- Holds the idler at the front end of a printer's bed belt, lets the belt be tensioned, and stops the bed at the front.
- It stands on a 40 wide cross member. Datum: the middle of its top, in the belt's centre plane; x forward, y across. A slot for M5 nuts runs along y.
- Idler axle: M5, along y, at x = 8 and 21.4 high. The idler and its spacer need a seat 10 from the belt's plane.
- The belt runs toward -x. With the motor stalled each of its two runs carries 60 N, so the axle is pulled with 120 N. At least 2 mm of adjustment each way.
- The bed's carriage must stop at x = -17. Its edge is between 23.5 and 27.5 high and is straight within 35 of the belt. It arrives with 11.7 kg at 70 mm/s.
- Wheels pass beyond 47 to either side.
- Number needed: 1,000 a year.

One bent piece of 2 mm DC01 can do all three jobs: a foot on the cross member, and a wall beside the belt that holds the axle and also reaches back to meet the carriage. It is laser-cut, bent once and powder-coated.

The wall runs from the stop edge at x = -17 to x = 18 and is 30.4 high, so its straight edge covers the carriage's whole thickness. The stop pushes along the sheet, its stiff direction. The belt pulls 11 to one side of the wall and twists it: 3 x 120 x 11/(35 x 2²) = 28 MPa, which is little.

The foot passes under the idler and has two slots along x, which give 3 mm each way. One drawback: the stop moves with the tension. The belt should be clamped long enough for the bracket to end up at or ahead of its middle position, or the stroke suffers.

The part in build123d (millimetres):

```python
"""Y idler bracket."""

import math
from functools import cache
from build123d import *

Y = Vector(0, 1, 0)
Z = Vector(0, 0, 1)
CLEAR = {2: 2.2, 3: 3.4, 4: 4.5, 5: 5.5, 8: 9}
SHEET = 2
BAR = 40
CELL = 20
BASE_L = 700
BASE_TOP = 90
FRONT_X = BASE_L - BAR / 2
PULLEY_R = 6.11
PULLEY_OUT = 12
WHEEL_HALF = 5.5
AXLE_HOLE = 5.2
SPACER_L = 8
TRAVEL, OVERRUN = 500, 2
RAIL_Z = BASE_TOP + CELL / 2
BED_X = 363
CARRIAGE_Z = RAIL_Z + WHEEL_HALF + SPACER_L
CARRIAGE_T = 4
WAIST = 48
CARRIAGE_TOP = CARRIAGE_Z + CARRIAGE_T
Y_BELT_Z = CARRIAGE_TOP - PULLEY_R
Y_IDLER_X = 688
Y_REACH = TRAVEL / 2 + OVERRUN
Y_FRONT_STOP = BED_X + Y_REACH + WAIST
Y_FOOT_HOLES = (-6, -24)


def outline(*corners):
    """A face through corners (x, y) or (x, y, radius)."""
    points, ends = [Vector(*c[:2]) for c in corners], []
    for k, (c, p) in enumerate(zip(corners, points)):
        a, b = (points[k - 1] - p).normalized(), (points[(k + 1) % len(points)] - p).normalized()
        r, half = c[2] if len(c) > 2 else 0, math.radians(a.get_angle(b)) / 2
        ends.append((p + a * r / math.tan(half), p + (a + b).normalized() * (r / math.sin(half) - r), p + b * r / math.tan(half)) if r else (p, None, p))
    edges = [Edge.make_three_point_arc(*e) for e in ends if e[1] is not None]
    edges += [Edge.make_line(ends[k - 1][2], e[0]) for k, e in enumerate(ends) if (e[0] - ends[k - 1][2]).length > 1e-6]
    face = Face(Wire(edges))
    return face if face.normal_at().Z > 0 else -face


def bend(corner, a, b, length, t):
    """The bend between two legs of sheet that leave the middle of their outer corner toward a and b."""
    corner, a, b = Vector(corner), a.normalized(), b.normalized()
    half, along = math.radians(a.get_angle(b)) / 2, a.cross(b).normalized()
    centre = corner + (a + b).normalized() * (2 * t / math.sin(half)) - along * length / 2
    rays = [(corner - along * length / 2 + way * (2 * t / math.tan(half)) - centre).normalized() for way in (a, Vector(), b)]
    inner, outer = ([centre + ray * r for ray in rays] for r in (t, 2 * t))
    rim = [Edge.make_three_point_arc(*inner), Edge.make_line(inner[2], outer[2]), Edge.make_three_point_arc(*outer[::-1]), Edge.make_line(outer[0], inner[0])]
    return Solid.extrude(Face(Wire(rim)), along * length)


def holes(d, *places):
    """Round holes in the sketch at hand."""
    with Locations(*places):
        Circle(d / 2, mode=Mode.SUBTRACT)


def slots(length, d, *places, rotation=0):
    """Slots in the sketch at hand, length between their centres."""
    with Locations(*places):
        SlotCenterToCenter(length, d, rotation, mode=Mode.SUBTRACT)


@cache
def make_y_idler_bracket():
    """From under the idler's axle, on the wall's outer face: x = 8, y = 12 from the brief's datum. Its slots tension the belt, and its wall's rear edge is the bed's front stop."""
    axle, back, stop, screw = Y_BELT_Z - BASE_TOP, 2 * SHEET, Y_FRONT_STOP - Y_IDLER_X, FRONT_X - Y_IDLER_X
    with BuildPart() as bracket:
        with BuildSketch(Plane.XZ):
            add(outline((stop, back), (10, back), (10, axle + 9, 6), (stop, axle + 9, 2)))
            holes(AXLE_HOLE, (0, axle))
        extrude(amount=SHEET)
        with BuildSketch():
            end = Y_FOOT_HOLES[1] - PULLEY_OUT - 9
            add(outline((stop, -back), (stop, end, 3), (10, end, 3), (10, -back)))
            slots(6, CLEAR[5], *((screw, y - PULLEY_OUT) for y in Y_FOOT_HOLES))
        extrude(amount=SHEET)
        add(bend(((stop + 10) / 2, 0, 0), -Y, Z, 10 - stop, SHEET))
    return bracket.part


result = make_y_idler_bracket()
```
